- Carries three motor drivers in the side bay of a field rover and spreads their heat.
- Datum: the tray's centre; x lengthwise, y across.
- It rests on fastener heads, 1 mm high, on two 40 mm wide rails at y = ±70, with M5 fixing points at x = ±258.
- Two drivers are 123 long and 150 wide, with screw holes 109 x 70 apart. The third is 108 x 120, with holes 94 x 70 apart. All take M5 x 10 screws through 3 mm ears, from above.
- The outer cover is at y = 91. In x there is room to ±285; battery leads rise just beyond.
- Mass carried: 1.7 kg, with shocks from rough ground.
- The tray is loaded on the bench and slid in from the side; nobody can reach under it.
- 50 a year.

As nobody can hold a nut below, the drivers' screws need threads in the tray itself. That sets the thickness: 5 mm gives M5 about six turns. The same thickness spreads the drivers' heat and carries 1.7 kg without ribs. The tray bears only on the fastener heads, so it spans the 516 mm between them lengthwise. With its own 1.2 kg the bare plate would sag 0.45 mm there at rest, at under 3 MPa. A jolt of 2.2 g or more, gravity included, may bring it down on the rails, 1 mm below, and they then bear it.

The plate is 540 x 172 mm, which stays 5 mm inside the cover. The three units stand in a row, centred at x = -110, 15 and 140, with 9.5 mm between their bases. Their twelve M5 threads are at y = ±35. The screw tips stand 2 mm out below, and there they hang between the rails and don't touch them.

Four 5.5 mm holes at (±258, ±70) fix the tray to the rails. They lie clear of the units, so a driver reaches them from above. I use 5052 sheet, laser cut and left flat, with 6 mm corner radii. It is anodised, as a thick paint would hold back the heat under the drivers' bases.

The part in build123d (millimetres):

```python
"""Driver tray."""

from build123d import *

def both(*values):
    return [s * v for v in values for s in (-1, 1)]


def grid(xs, ys):
    return [(x, y) for x in xs for y in ys]


TRAY_T = 5
CLEAR = {3: 3.4, 4: 4.5, 5: 5.5, 6: 6.6, 8: 9, 10: 11, 12: 13.5}
TUBE = 40
RAIL_W = 70
FRAME_W = RAIL_W + TUBE / 2
EAR = 7
TRAY_L = 540
TRAY_SCREWS = grid(both(258), both(RAIL_W))
TRACTION_DRIVER, DUAL_DRIVER = (95, 150, 48), (80, 120, 38)
WHEEL_DRIVER_AT, DUAL_DRIVER_AT, TRACK_DRIVER_AT = (-110, 0), (15, 0), (140, 0)


def pierce(d, points):
    """Round holes in the sketch at hand."""
    with Locations(*points):
        Circle(d / 2, mode=Mode.SUBTRACT)


def ear_holes(size, at=(0, 0)):
    """A unit's screws: four on a wide one, two on a narrow one."""
    length, width, _ = size
    return [(at[0] + x, at[1] + y) for x, y in grid(both(length / 2 + EAR), both(35) if width > 100 else (0,))]


TRAY_UNITS = [
    ("Traction driver", TRACTION_DRIVER, WHEEL_DRIVER_AT),
    ("Dual driver", DUAL_DRIVER, DUAL_DRIVER_AT),
    ("Traction driver", TRACTION_DRIVER, TRACK_DRIVER_AT),
]

with BuildPart() as tray:
    with BuildSketch():
        RectangleRounded(TRAY_L, 2 * FRAME_W - 8, 6)
        pierce(CLEAR[5], TRAY_SCREWS)
        pierce(5, [p for _, size, at in TRAY_UNITS for p in ear_holes(size, at)])
    extrude(amount=TRAY_T)

result = tray.part
```
